This piece hangs a 100 W motor of 0.55 kg above the hollow reducer in a robot's forearm, and must let it move up and down to tension a short belt that can pull with 84 N; 3,000 are needed a year, for dry indoor use. From the reducer's axis, y up, the motor, 38 mm square, sits at (0, 28.4) with an 18 mm pilot and M3 threads on a 30 mm circle at 45°, four spacers with M3 threads stand at (±22, 4) and (±22, −12), and an 18 mm cable tube runs along the axis itself and ends 2 mm past the motor's face, with a harness that cannot be unplugged. More than 26 mm above the axis the room is only 42 mm wide, with rounded corners, and it ends at 48.5 mm.

Since the harness stays in place, a closed plate could never come off it. This one is a fork, open at the bottom, with 20 mm between its legs. It leaves 1 mm on each side of the tube and lifts off over it.

The legs carry four slots, 3.4 mm wide with 1.5 mm of travel. They let the plate move 0.75 mm up or down from its middle place, and the crotch, 10 mm above the axis, then still clears the tube by 0.25 mm. The motor itself has less room below: its underside lies 9.4 mm above the axis, so with the tube in place it can go down only 0.4 mm before it touches. Tensioning pulls it up, where the whole 0.75 mm is free.

The plate is 53 mm wide at the spacers and narrows to 34 for the upper room. Its top at 47 mm stays under the roof when raised, and its upper corners are cut off to miss the rounded ones.

Laser-cut 3 mm steel, zinc-plated, needs no tool and no bend. The motor has threads of its own, so plain holes do.

The part in build123d (millimetres):

```python
"""A4 motor plate."""

import math
from typing import NamedTuple
from build123d import *

CENTRE = (0, 0)
CLEAR = {2.5: 2.9, 3: 3.4, 4: 4.5, 5: 5.5, 6: 6.6, 8: 9}


def circle_of(pcd, count, start=0.0, at=CENTRE):
    angles = [math.radians(start + 360 * k / count) for k in range(count)]
    return [(at[0] + pcd / 2 * math.cos(a), at[1] + pcd / 2 * math.sin(a)) for a in angles]


def about(at, offsets, angle=0.0):
    c, s = math.cos(math.radians(angle)), math.sin(math.radians(angle))
    return [(at[0] + u * c - v * s, at[1] + u * s + v * c) for u, v in offsets]


def corners(u, v):
    return [(u, v), (-u, v), (-u, -v), (u, -v)]


class Motor(NamedTuple):
    """A servo motor with brake and resolver, along z, its face at z = 0 and its shaft upward."""
    watts: int
    frame: float
    round: float
    lengths: tuple  # to the back of the stator, of the brake and of the resolver
    pilot: float
    pcd: float
    screw: float
    shaft: float
    stub: tuple  # its collar and its end
    grams: int


MOTOR = {
    "Large": Motor(400, 60, 68, (72, 102, 125), 50, 70, 4, 14, (2.5, 20), 1700),  # A1, A2, A3
    "Middle": Motor(100, 38, 44, (50, 73, 90), 18, 30, 3, 8, (5.8, 13.5), 550),  # A4
    "Small": Motor(50, 32, 38, (42, 64, 80), 18, 30, 3, 8, (4.8, 12.5), 340),  # A5, A6
}
BELT = {"A1": (5, 235, 49.9), "A3": (5, 400, 140.2), "A4": (3, 141, 28.4), "A5": (3, 237, 76.5), "A6": (3, 291, 109.6)}
A1_PLATE_SLOTS = [(22, 44), (-4, 41), (-4, -41), (22, -44)]  # from the motor
HATCH_D = 166
HATCH_SCREWS = circle_of(150, 3)
PANEL_Z = 87
PANEL_SIZE, SHEET = (116, 154), 2
PANEL_SCREWS = about((0, PANEL_Z), [(y, z) for y in (-52, 52) for z in (-66, 0, 66)])
POWER_SOCKET, POWER_CUT, POWER_SCREWS = (0, PANEL_Z - 52), (60, 35), corners(41.5, 16)  # a bulkhead housing of size 10 B
DATA_SOCKET = (-34, PANEL_Z - 10)
USER_SOCKET, GAUGE_SOCKET = (-12, PANEL_Z - 10), (8, PANEL_Z - 10)
AIR_INLETS = about((32, PANEL_Z - 6), corners(7, 7))
EARTH_STUD = (32, PANEL_Z - 25)
BOARD_HOLES = corners(39, 26)
BOARD_AT = (0, PANEL_Z + 39)
A3_PLATE_SLOTS = [(35.5, 5), (10, 39), (-10, 39), (-35.5, 5)]  # from the motor
A4_POSTS = about((0, -4), corners(22, 8))
WRIST_PLATE_SLOTS = corners(7, 22.5)
LID_SIZE = (69, 38)
LID_T = 1.5
LID_SCREWS = corners(31, 15)
PLATE, WRIST_PLATE, A4_PLATE = 4, 2.5, 3  # thickness of the motor plates


class Plate(NamedTuple):
    """A flat piece: its outline with one corner radius, and its round holes, slots, windows and threads."""
    thickness: float
    outline: list
    radius: float
    holes: list = ()  # diameter, spots
    slots: list = ()  # width, travel, angle, spots
    windows: list = ()  # width, height, spot
    threads: list = ()  # diameter, spots


def motor_screws(size):
    return circle_of(MOTOR[size].pcd, 4, 45)


def on_panel(spots):
    return [(y, z - PANEL_Z) for y, z in spots]


LARGE, MIDDLE, SMALL = MOTOR["Large"], MOTOR["Middle"], MOTOR["Small"]
A4_OFFSET = (0, BELT["A4"][2])
A4_PLATE_SIDE = [(10, 10), (10, -17.5), (26.5, -17.5), (26.5, 12), (17, 22), (17, 42), (10, 47)]  # a fork, which lifts off the harness
PLATES = {"A1 motor plate": Plate(PLATE, [(32, 52), (-12, 49), (-31, 30), (-31, -30), (-12, -49), (32, -52)], 4,
                                  [(LARGE.pilot + 0.4, [CENTRE])], [(CLEAR[4], 4, 0, A1_PLATE_SLOTS)],
                                  threads=[(4, motor_screws("Large"))]),
          "A3 motor plate": Plate(PLATE,
                                  [(41, 11), (29, 29), (16, 46), (-16, 46), (-29, 29), (-41, 11), (-41, -2), (-31, -6), (-29, -29),
                                   (29, -29), (31, -6), (41, -2)],
                                  3, [(LARGE.pilot + 0.4, [CENTRE])], [(CLEAR[4], 3, 90, A3_PLATE_SLOTS)],
                                  threads=[(4, motor_screws("Large"))]),
          "A4 motor plate": Plate(A4_PLATE, [*A4_PLATE_SIDE, *((-y, z) for y, z in A4_PLATE_SIDE[::-1])], 2,
                                  [(MIDDLE.pilot + 0.4, [A4_OFFSET]), (CLEAR[3], about(A4_OFFSET, motor_screws("Middle")))],
                                  [(CLEAR[3], 1.5, 90, A4_POSTS)]),
          "Wrist motor plate": Plate(WRIST_PLATE, corners(15, 27), 4, [(SMALL.pilot + 0.4, [CENTRE]), (CLEAR[3], motor_screws("Small"))],
                                     [(CLEAR[3], 2, 0, WRIST_PLATE_SLOTS)]),
          "Wrist lid": Plate(LID_T, corners(LID_SIZE[0] / 2, LID_SIZE[1] / 2), 3, [(CLEAR[3], LID_SCREWS)]),
          "Bottom plate": Plate(SHEET, [CENTRE], HATCH_D / 2 - 0.5, [(CLEAR[4], HATCH_SCREWS)]),
          "Connector plate": Plate(SHEET, corners(PANEL_SIZE[0] / 2, PANEL_SIZE[1] / 2), 10,
                                   [(CLEAR[4], on_panel([*PANEL_SCREWS, *about(POWER_SOCKET, POWER_SCREWS), EARTH_STUD])),
                                    (CLEAR[3], on_panel(about(BOARD_AT, BOARD_HOLES))), (16.4, on_panel([DATA_SOCKET])),
                                    (12.4, on_panel([USER_SOCKET, GAUGE_SOCKET])), (8.4, on_panel(AIR_INLETS))],
                                   windows=[(*POWER_CUT, on_panel([POWER_SOCKET])[0])])}
p = PLATES["A4 motor plate"]

with BuildPart() as part:
    with BuildSketch() as blank:
        if len(p.outline) > 1:
            Polygon(*p.outline, align=None)
            fillet(blank.vertices(), p.radius)
        else:
            Circle(p.radius)
        for d, spots in (*p.holes, *p.threads):
            with Locations(*spots):
                Circle(d / 2, mode=Mode.SUBTRACT)
        for width, travel, angle, spots in p.slots:
            with Locations(*spots):
                SlotCenterToCenter(travel, width, angle, mode=Mode.SUBTRACT)
        for width, height, spot in p.windows:
            with Locations(spot):
                RectangleRounded(width, height, 2, mode=Mode.SUBTRACT)
    extrude(blank.sketch, p.thickness)

result = part.part
```
